Job: catch a ball that drops beside a bingo cage's drum, turn it round, roll it back under the drum and stop it there in a visible queue of at least five.

- Ball: 15 mm, 1.9 g, dropping about 80 mm.
- Datum: table under the middle of the axle; x toward the catching side, y along the axle, z up.
- Axle at z 130. Moving parts sweep 84 mm round it and must clear the queue by 3 mm.
- High support: the outer side of a 3 mm steel crossbar at x 117.9, z 130.9, straight for y ±6.5.
- Low support: between two sloping 2.2 mm steel arms, whose centrelines pass x -55.2, y ±8.6, z 18.1.
- Side fences are provided by other parts.
- Room: x from -85 to 130.
- Indoor use. 100,000 a year.

Two rails and a stop make one hairpin, bent from 2.2 mm mild steel wire and welded to both supports.

The rails are 13 mm apart. A ball sinks between them until its top is 13.1 mm above their centres, and passes 87.4 mm from the axle, so 3.4 mm is left over the 84 mm sweep. With rails only 6 mm apart it would ride 2.4 mm higher, and the clearance would be too small.

The floor falls 9.5 degrees. Its straight part is about 123 mm long and holds eight balls. At the high end a 78 mm radius turns it upright, so that a dropped ball is led round rather than thrown back. The wires end 1.5 mm above the crossbar's centre.

At the low end the closed loop turns up through a 3 mm bend to 13 mm. A ball's centre lies only 5.6 mm up, so it can't roll over the stop.

The model, in CadQuery:

```python
"""Chute track."""

from math import acos, cos, radians, sin, tan
import cadquery as cq

base_d, frame_d, bow_d, wire_d = 4, 3.5, 3, 2.2
rail_x = 54.5
bow_y = 16.5
bow_leg = 44
bow_lean = 81
bow_run, bow_run_angle, bow_rise, bow_rise_angle = 45.5, 26, 59.5, 78
guard_lean = 75
guard_drop = 19
guard_height = 24.5
track_curve, track_past_tip = 78, 1.5
track_y, track_fall = 6.5, 9.5  # the track is wide and lies low between the side fences, so that it keeps the ball and the queue clears the moving parts
stop_reach, stop_height, stop_bend = 14, 13, 3


def way(angle):
    """The direction in the XZ plane that rises from +x by this angle."""
    return cq.Vector(cos(radians(angle)), 0, sin(radians(angle)))


Y = cq.Vector(0, 1, 0)
bar_z = 1.5 * base_d
rail_z = bar_z + (base_d + frame_d) / 2
bow_foot = cq.Vector(rail_x, 0, rail_z) + way(bow_lean - 90) * ((frame_d + bow_d) / 2)
bow_top = bow_foot + way(bow_lean) * bow_leg
bow_tip = bow_top + way(bow_run_angle) * bow_run + way(bow_rise_angle) * bow_rise
guard_foot = cq.Vector(-rail_x, 0, rail_z) + way(guard_lean + 90) * ((frame_d + wire_d) / 2)
vee_tip = guard_foot - way(guard_lean) * guard_drop
vee_top = guard_foot + way(guard_lean) * guard_height + Y * (bow_y - (bow_d + wire_d) / 2)


def bent(start, *corners):
    """A wire's centre line from start, through (corner, bend radius) pairs, to the last point."""
    *corners, end = corners
    points = [start, *(c for c, _ in corners), end]
    here = points[0]
    edges = []
    for before, corner, after, (_, radius) in zip(points, points[1:], points[2:], corners):
        into, out = (corner - before).normalized(), (after - corner).normalized()
        back = radius * tan(acos(into.dot(out)) / 2)
        bend = corner - into * back
        if (bend - here).Length > 1e-4:
            edges.append(cq.Edge.makeLine(here, bend))
        here = corner + out * back
        edges.append(cq.Edge.makeTangentArc(bend, into, here))
    edges.append(cq.Edge.makeLine(here, points[-1]))
    return cq.Wire.assembleEdges(edges)


def hairpin(start, *corners):
    """A centre line that comes back along its mirror image in the XZ plane."""
    flip = lambda p: cq.Vector(p.x, -p.y, p.z)
    back = [(flip(p), radius) for p, radius in reversed(corners) if p.y]
    return bent(start, *corners, *back, flip(start))


def track_path():
    """It lies between the low support's sloping arms (guard, vee) and against the outer side of the high support's crossbar (bow)."""
    arm, run = (vee_top - vee_tip).normalized(), way(track_fall)
    seat = vee_tip + run.cross(arm).normalized() * wire_d
    seat += arm * ((track_y - seat.y) / arm.y)
    top = bow_tip + cq.Vector((bow_d + wire_d) / 2, track_y, track_past_tip)
    stop = seat - run * stop_reach
    return hairpin(
        top,
        (seat + run * ((top.x - seat.x) / run.x), track_curve),
        (stop, stop_bend),
        (stop + way(track_fall + 90) * stop_height, track_y),
    )


path = track_path()
d = wire_d

# the track's ends stand upright
result = (
    cq.Workplane("XY", origin=path.startPoint().toTuple())
    .circle(d / 2)
    .sweep(path, transition="transformed")
)
```
